The mouth of a spin dryer's bowl needs a round, smooth seat for the door's inflatable seal. Depths run rearward from the back of the shut door.

- The door comes to rest against the mouth at depth 0.
- Seal: on the door, at depth 0 to 9 mm, 307 mm across when slack. Nitrogen at up to 2.4 bar swells it by 1.5 mm all round. It must not catch as the door closes.
- Bowl wall: 316L sheet, 2 mm thick, bore 310 mm, starting at depth 28. At the bottom, the flat cap of a drain channel, 50 mm wide, starts there too. Water must find no ledge.
- A 5 mm steel face plate, which carries door and lock, surrounds the mouth at depth 6.5 to 11.5. Its hole is cut to suit.
- A rotor up to 296 mm across is taken out through the mouth.
- Deionized water and warm nitrogen; no shed particles.
- 120 a year.

The seal decides the bore: 307 + 2 x 1.5 = 310 mm. That equals the bowl wall's bore, so the two meet without a ledge, and the rotor passes with 7 mm all round.

The ring is turned from a rolled ring of 316L, which welds to the bowl and can be electropolished with it. Turning gives the seal a round, smooth band. The mouth opens by 1 mm on the radius over the first 2 mm, to lead the seal in.

The wall is 6 mm thick. Strength doesn't ask for this: the seal's gas makes 0.24 x 9 x 155 = 335 N of hoop force, or 2 MPa over 6 x 28 mm. Stiffness does, since the face plate is welded on and hangs the door from the ring. A 2 mm wall would bend 27 times as easily.

The ring is 28 mm long, so the weld to the bowl wall lies 19 mm behind the seal's band. The face plate's weld is nearer: the plate starts at depth 6.5, over the band's last 2.5 mm, and welding it on can pull the band out of round. So the ring is welded into the plate first, with 1 mm left on the bore's radius, and the bore and mouth are turned to size after that.

CAD program (FreeCAD, mm):

```python
"""Bowl ring. z = 0 is the back of the shut door, and depths run toward -z."""

import FreeCAD as App
import Part
from FreeCAD import Vector

LEAD_IN = 0.5
BOWL_R = 155
RING_R = 161
RING_H = 28
RING_INSIDE, RING_OUTSIDE = [(BOWL_R + 1, 0), (BOWL_R, -2), (BOWL_R, -RING_H)], [(RING_R, -RING_H), (RING_R, -LEAD_IN), (RING_R - LEAD_IN, 0)]


def turned(profile):
    """Revolves (radius, z) points about z."""
    points = [Vector(r, 0, z) for r, z in profile]
    section = Part.Face(Part.makePolygon(points + points[:1]))
    return section.revolve(Vector(0, 0, 0), Vector(0, 0, 1), 360)


result = turned(RING_INSIDE + RING_OUTSIDE)
Part.show(result)
```
